- Two of these take charging current from a dock's sprung pins into a transport robot: 12 A at about 25 V, for up to 3.5 hours.
- Each lies on the outer face of a flat plastic panel, 1.5 mm thick, which can be slotted to suit, and is glued to it.
- Behind the panel is an opening 21 mm wide, with 13 mm of height, for whatever comes through.
- The dock's pin needs a flat land of at least 14 × 6 mm.
- A lead of 1.5 mm² joins each contact from behind.
- The pins rub at every docking, several times a day, and the floor nearby is mopped.
- Volume: 1,000 a year.

The current must go from a land outside the panel to a lead behind it, with no joint between. A strip bent to a U does both. The back of the U is the land, and its legs pass through slots in the panel.

Copper 0.5 mm thick and 7 wide has 3.5 mm² of section, more than twice the lead's. At 12 A that is 3.4 A/mm², so even a single leg carries the current for hours. Nickel plating guards the land against rubbing and damp.

The U is 18 mm wide outside. Its bends have an inside radius of 1, which leaves a flat of 15 × 7 for the pin. The legs are 7 long, so 5.5 stand out behind the panel for the lead, and they fit the 21 mm opening. The blank is laser-cut from strip and then formed, which needs no blanking die.

The model, in CadQuery:

```python
"""Charging contact."""

import cadquery as cq

CONTACT = (18, 7)
CONTACT_T = 0.5
CONTACT_LEG = 7

radius = 2 * CONTACT_T  # inside of the bends

inside = (
    cq.Workplane("XY", origin=(0, 0, -CONTACT_LEG))
    .box(CONTACT[0] - 2 * CONTACT_T, CONTACT[1], CONTACT_LEG, centered=(True, True, False))
    .edges("|Y and >Z")
    .fillet(radius)
)

contact = (
    cq.Workplane("XY", origin=(0, 0, -CONTACT_LEG))
    .box(CONTACT[0], CONTACT[1], CONTACT_LEG + CONTACT_T, centered=(True, True, False))
    .edges("|Y and >Z")
    .fillet(radius + CONTACT_T)
    .cut(inside)
)

result = contact
```
